Design the turning output face of a robot joint. It is also the front half of a planet carrier. Depths are measured back from the face.

- Moving link: 35 mm face, six M4 screws on 30 mm; 20 Nm peak.
- Output bearing: 35 bore, 5 wide, depth 2 to 7, with a 0.3 mm shim of 38 outside behind it.
- Sun shaft's bearing: 19 outside, 6 wide, depth 2 to 8, outer-ring land 16.6.
- Three hardened 4 mm planet pins on a radius of 14.25, 30° from the nearest M4 screws, reaching from depth 8 forward to 4. Each pushes with 234 N.
- Rear carrier half: three posts end at depth 8, tapped M3 on 27 mm, midway between the pins.
- The sun's bearing must line up with one in the rear half, which the pins locate.
- Yearly need: 1,500.

Three circles of holes and two bearings share a 35 mm disc, so strength per millimetre matters: 7075-T6, turned and then milled.

The pins set this half to the rear one. So the 19.02 mm bearing seat is bored in the same set-up as the reamed 3.99 mm pin holes. Less both chamfers, a pin bears on its hole with about 234/(4 × 3.2) = 18 MPa. A 2 mm vent lets air out as it is pressed in, and opens in a 1 mm deep pocket of the face.

The outside is 34.98 mm, a slip fit for the output bearing, with a 37.5 mm shoulder for the shim. A 2 mm lip in front stops the sun's bearing.

The M4 threads are 5 mm deep; their drill points stop 0.9 mm before the back. They leave only 0.49 mm to the rim, and 0.29 mm at its chamfer, which the given circle and face dictate. The M3 screws are countersunk, so the link lies flat.

The part in CadQuery (millimetres):

```python
"""Output flange. Its face lies at z = 40 and its back at z = 32, so a depth in the brief is 40 - z."""

from math import asin, cos, hypot, radians, sin, tan
import cadquery as cq

LENGTH = 40
EDGE, LEAD_IN = 0.2, 0.4  # broken edges; chamfers of seats and spigots
RING_PLAY = 0.02  # rings in or on aluminium slide home, and are bonded with retaining compound for 200 C
PIN_PRESS = 0.01
PITCH = {2: 0.4, 2.5: 0.45, 3: 0.5, 4: 0.7}
CLEAR = {2: 2.2, 2.5: 2.7, 3: 3.2, 4: 4.3}
HEAD_LAND = 0.2  # rim of a DIN 7991 head, which is twice its thread across
Z_GEARS = 24
Z_FLANGE = 32
Z_BEARINGS = 38
CENTRE_BEARING = (8, 19, 6, 10, 16.6)  # 698Z
CARRIER_BEARING = (35, 44, 5, 37.5, 41)  # 6707Z
Z_OUTPUT_BEARING = Z_BEARINGS - CARRIER_BEARING[2]
SHIM_T = 0.3
Z_SHIM = Z_OUTPUT_BEARING - SHIM_T
FLANGE_D, SHOULDER_D = CARRIER_BEARING[0] - RING_PLAY, CARRIER_BEARING[3]
OUTPUT_PCD, OUTPUT_COUNT, OUTPUT_ANGLE, OUTPUT_M = 30, 6, 30, 4
TIE_PCD, TIE_ANGLE, TIE_M = 27, 60, 3
POCKET_IN, POCKET_OUT, POCKET_NECK, POCKET_FLANK, POCKET_R, VENT_D = 9.5, 16.4, 4.8, 30, 2, 2
POCKET_DEPTH = 1
OUTPUT_DEPTH = 5
MODULE = 0.5
SUN_TEETH = 19
PLANET_TEETH = 38
PLANETS = 3
ORBIT_R = MODULE * (SUN_TEETH + PLANET_TEETH) / 2
PIN_D = 4
PIN_L = 16
PIN_HOLE = PIN_D - PIN_PRESS
Z_PIN = (Z_GEARS + Z_FLANGE - PIN_L) / 2
PIN_END_GAP = 0.6


def chamfered(corners):
    """Points of an outline; a third number chamfers that corner."""
    points = []
    for k, (u, v, *size) in enumerate(corners):
        if not size:
            points.append((u, v))
            continue
        for a, b, *_ in (corners[k - 1], corners[(k + 1) % len(corners)]):
            share = size[0] / hypot(a - u, b - v)
            points.append((u + (a - u) * share, v + (b - v) * share))
    return points


def turned(*corners):
    """Turned shape from the corners of its half section (diameter, z, chamfer)."""
    outline = chamfered([(d / 2, *rest) for d, *rest in corners])
    return cq.Workplane("XZ").polyline(outline).close().revolve(360, (0, 0, 0), (0, 1, 0))


def seat_of(bearing, play=RING_PLAY):
    """Bore that takes the outer ring, and the bore of the shoulder behind it."""
    return bearing[1] + play, bearing[4]


def drill_point(d):
    return d / 2 / tan(radians(59))


def core_depth(size, depth):
    """Depth of the full core hole under a blind thread."""
    return round(depth + 1.6 * PITCH[size], 1)


def blind_thread(size, depth, mouth):
    """What drill, countersink and tap take out below z = 0."""
    core, deep = size - PITCH[size], core_depth(size, depth)
    rim = [(mouth, 0), (size, (size - mouth) / 2)] if mouth > size else [(size, 0)]
    return turned((0, 0), *rim, (size, -depth), (core, -depth), (core, -deep), (0, -deep - drill_point(core)))


def sink_d(size):
    """Countersink that lays a DIN 7991 head flush."""
    return 2 * (size + HEAD_LAND)


def pocket_outline():
    flank = radians(POCKET_FLANK)
    # angle at which a flank meets the outer arc
    corner = flank - asin((POCKET_IN * sin(flank) - POCKET_NECK / 2 * cos(flank)) / POCKET_OUT)
    x, y = POCKET_OUT * cos(corner), POCKET_OUT * sin(corner)
    return (
        cq.Workplane("XY", origin=(0, 0, LENGTH))
        .moveTo(POCKET_IN, -POCKET_NECK / 2)
        .lineTo(x, -y)
        .threePointArc((POCKET_OUT, 0), (x, y))
        .lineTo(POCKET_IN, POCKET_NECK / 2)
        .close()
    )


seat, lip = seat_of(CENTRE_BEARING)
shoulder = Z_SHIM
flange = turned(
    (lip, LENGTH, EDGE / 2), (FLANGE_D, LENGTH, EDGE), (FLANGE_D, shoulder), (SHOULDER_D, shoulder), (SHOULDER_D, Z_FLANGE, EDGE),
    (seat, Z_FLANGE, LEAD_IN), (seat, Z_BEARINGS), (lip, Z_BEARINGS))

pocket = pocket_outline().extrude(-POCKET_DEPTH).edges("|Z").fillet(POCKET_R)
for k in range(PLANETS):
    flange = flange.cut(pocket.rotate((0, 0, 0), (0, 0, 1), k * 360 / PLANETS))
# the rims of the pockets, not the circles about the axis
flange = (
    flange.faces(">Z").edges()
    .filter(lambda e: hypot(e.Center().x, e.Center().y) > 1)
    .chamfer(EDGE)
)

thread = blind_thread(OUTPUT_M, OUTPUT_DEPTH, OUTPUT_M).translate((OUTPUT_PCD / 2, 0, LENGTH))
for k in range(OUTPUT_COUNT):
    flange = flange.cut(thread.rotate((0, 0, 0), (0, 0, 1), OUTPUT_ANGLE + k * 360 / OUTPUT_COUNT))

face = cq.Workplane("XY", origin=(0, 0, LENGTH))
back = cq.Workplane(cq.Plane(origin=(0, 0, Z_FLANGE), xDir=(1, 0, 0), normal=(0, 0, -1)))
flange = (
    flange.copyWorkplane(face)
    .polarArray(TIE_PCD / 2, TIE_ANGLE, 360, PLANETS)
    .cskHole(CLEAR[TIE_M], sink_d(TIE_M), 90)
)
flange = (
    flange.copyWorkplane(back)
    .polarArray(ORBIT_R, 0, 360, PLANETS)
    .cskHole(PIN_HOLE, PIN_D + 2 * LEAD_IN, 90, Z_PIN + PIN_L + PIN_END_GAP - Z_FLANGE)
)
flange = (
    flange.copyWorkplane(back)
    .polarArray(ORBIT_R, 0, 360, PLANETS)
    .hole(VENT_D)
)

result = flange
```
